An air valve's body has an end face 22 mm wide and 40 mm high, and this cover closes it. From the face's centre, and seen from inside the body, the 12 mm spool bore lies 2 mm up, and M3 threads lie at 7.5 mm right, 15 mm down and at 7.5 mm left, 15 mm up. The spool must come to rest against the cover, 1.4 mm beyond the face. A return spring of 5.6 mm outside diameter sits in a pocket 12 mm deep in the spool's end; it needs 13.5 mm of length at that moment and then pushes with 20 N. Supply air of up to 8 bar fills this end and must not leak. The same air, on a 19 mm piston at the spool's other end, drives the spool against the cover. 3,000 are needed yearly.

The cover is a stop, a spring seat and a seal in one small plate. I cut it 5 mm thick from 6061-T6 section of the body's own outline, so the sides run flush.

One flat recess does two jobs. At 1.4 mm deep its floor stops the spool where it should. At 16.5 mm across it also holds an O-ring of 13 × 1.8 mm around the spool's end, squeezed 22%.

A 6 mm pocket, 1.5 mm deeper, centres the spring and gives it the missing length: 12 + 1.5 = 13.5 mm. It leaves 2.1 mm of floor.

Air on the 16.5 mm recess pushes with 171 N and the spring adds 20 N. The 19 mm piston drives the spool with 227 N; air on the 12 mm bore takes up 90 N of this and the spring 20 N, so the spool presses on its stop with the other 117 N. That makes 308 N in all, which two M3 screws in 3.4 mm holes hold easily.

The part in OpenSCAD (millimetres):

```openscad
// End cover.

$fn = 96;

BLOCK_W = 22;
BLOCK_H = 40;
END_L = 5;
SPOOL_Z = 2;
BLOCK_SCREWS = [[7.5, -15], [-7.5, 15]];
END_RECESS = 1.4;
eps = 0.01;

// A flat-bottomed hole that starts at y and runs towards +y.
module hole(d, depth, x = 0, y = 0, z = 0) {
    translate([x, y - eps, z])
        rotate([-90, 0, 0])
            cylinder(d = d, h = depth + eps);
}

difference() {
    translate([-BLOCK_W / 2, 0, -BLOCK_H / 2])
        cube([BLOCK_W, END_L, BLOCK_H]);

    hole(16.5, END_RECESS, z = SPOOL_Z);
    hole(6, 1.5, y = END_RECESS, z = SPOOL_Z);
    for (p = BLOCK_SCREWS)
        hole(3.4, END_L + 1, x = p[0], z = p[1]);
}
```
